Two boards in a drone's video transmitter each carry a switching supply close to a radio. Each supply needs a radio screen that also passes its heat on.
- The screen stands on the board and joins the board's ground on all four sides.
- Free area on the board: 12.5 x 12 mm. The supply's parts fill 10 x 9 mm.
- The parts are up to 1.0 mm high. The hottest chip carries a 0.5 mm soft thermal pad, which must press on the screen from below.
- On one board a metal cover lies 2.0 mm above the board's face. A second 0.5 mm pad, 7 x 5 mm, must be squeezed between screen and cover.
- Both boards use the same screen: 20,000 a year.

The height is a sum: 1.0 mm of chip, a pad squeezed to 0.35, the lid, and another pad squeezed to 0.35 must fill 2.0 mm. That leaves 0.3 mm for the lid, so the can is 1.65 mm high outside and 1.35 inside.

Nickel silver strip suits it, since it takes solder without plating and folds well. A die blanks a cross, and the four sides are folded down round an inside radius of 0.3 mm, equal to the sheet. At 20,000 a year the die pays for itself.

The can measures 11 x 10 mm outside, which leaves 10.4 x 9.4 mm within. Each side stops short of the corner, leaving a gap of about 0.85 mm, so the folds do not collide and no corner has to be drawn. The straight lower edges are soldered to the board's ground. Chip and unsqueezed pad stand 1.5 mm high, 0.15 mm more than the room under the lid, and the can is far too light to squeeze the pad by itself. A jig must therefore press the can down on the board until the solder has set.

The part in FreeCAD (millimetres):

```python
"""Shield can. A lid with four folded sides, open at the corners."""

import FreeCAD as App
import Part
from FreeCAD import Vector

CAN, CAN_H, CAN_T, CAN_BEND = (11, 10), 1.65, 0.3, 0.3

outer = CAN_BEND + CAN_T


def rounded_block(span, length, height, radius):
    """A block on z = 0, centred in x and y, with its two top edges along y rounded."""
    block = Part.makeBox(span, length, height, Vector(-span / 2, -length / 2, 0))
    edges = [
        e for e in block.Edges
        if e.CenterOfMass.z > height - 0.01 and abs(e.CenterOfMass.x) > span / 4
    ]
    return block.makeFillet(radius, edges)


def channel(span, length):
    """The lid with two opposite sides folded down at the ends of span."""
    width = length - 2 * (outer + CAN_T)
    return rounded_block(span, width, CAN_H, outer).cut(
        rounded_block(span - 2 * CAN_T, width, CAN_H - CAN_T, CAN_BEND)
    )


along_x = channel(*CAN)
along_y = channel(*CAN[::-1]).rotated(Vector(0, 0, 0), Vector(0, 0, 1), 90)

result = along_x.fuse(along_y).removeSplitter()
Part.show(result)
```
